We need 10,000 caps a year for the end of a breaker's handle, where the hand pushes with up to 250 N up or down; the cap goes on after the front cover and must come off again without damage when that cover is removed. Measured from the end of the handle's blade, which is 40 mm wide and 11 mm thick there and thickens by 4° on each face, a groove 34 x 4.2 mm runs 6.2 mm deep into the end, and each narrow side has a notch 1 mm deep from 13.4 to 16.6 mm down. The cover's surface passes 18 mm below the blade's end with an opening 41.2 mm wide, between rails 66 mm apart.

A cap that can be pulled off by hand would get lost, and a glued one would lock the cover in. So this one snaps on and is freed with a tool.

It is a clasp 47 mm wide, moulded in PC-ABS, which is tough enough to flex at each removal. Two legs 2.3 mm thick reach down the narrow sides of the blade and end 1.5 mm above the cover. Their barbs catch about 0.5 mm deep in the notches. Over 12.5 mm of leg that bends the plastic by 1.5 x 2.3 x 0.5 / 12.5² = 1.1 %. Above the barbs the legs stand about 1.3 mm off the blade, which leaves room for a thin screwdriver to spring them.

The legs do not stop the cap from sliding up or down off the blade. A tongue of 33 x 4 mm, 6 mm deep in the groove, does that; the 250 N push shears it with 250 / 132 = 1.9 MPa.

The mould opens along the cap's thickness, so the barbs need no slides.

The model, in CadQuery:

```python
"""Handle cap. Wider than the cover's window, so it snaps over the blade once the cover is on; a blade behind a leg frees it.

z runs outward from the handle's pivot; the end of the handle's blade is at z = 95.
"""

from math import radians, tan
import cadquery as cq

DRAFT = 0.5
CHEEK_R = 77
BLADE_R, BLADE_X, CAP_TONGUE, CAP_BARB = 95, 20, 6, 81.5


def blade_half(radius):
    return 5.5 + (BLADE_R - radius) * tan(radians(4))


top, low, leg = BLADE_R + 3, CHEEK_R + 1.5, BLADE_X + 1.2
side = BLADE_X + 3.5
half = [(BLADE_X + 0.4, low), (BLADE_X - 0.6, CAP_BARB - 0.6), (BLADE_X - 0.6, CAP_BARB), (leg, CAP_BARB), (leg, BLADE_R - 1), (BLADE_X, BLADE_R)]

clasp = (
    cq.Workplane("XZ")
    .moveTo(-side, low)
    .lineTo(-side, top - 2)
    .tangentArcPoint((2, 2))
    .lineTo(side - 2, top)
    .tangentArcPoint((2, -2))
    .lineTo(side, low)
    .polyline(half + [(-x, z) for x, z in half[::-1]], includeCurrent=True)
    .close()
    .extrude(blade_half(BLADE_R - 4), both=True, taper=DRAFT)
)
tongue = cq.Workplane("XY", origin=(0, 0, BLADE_R - CAP_TONGUE)).box(
    33, 4, CAP_TONGUE + 1, centered=(True, True, False)
)
cap = clasp.union(tongue)

result = cap
```
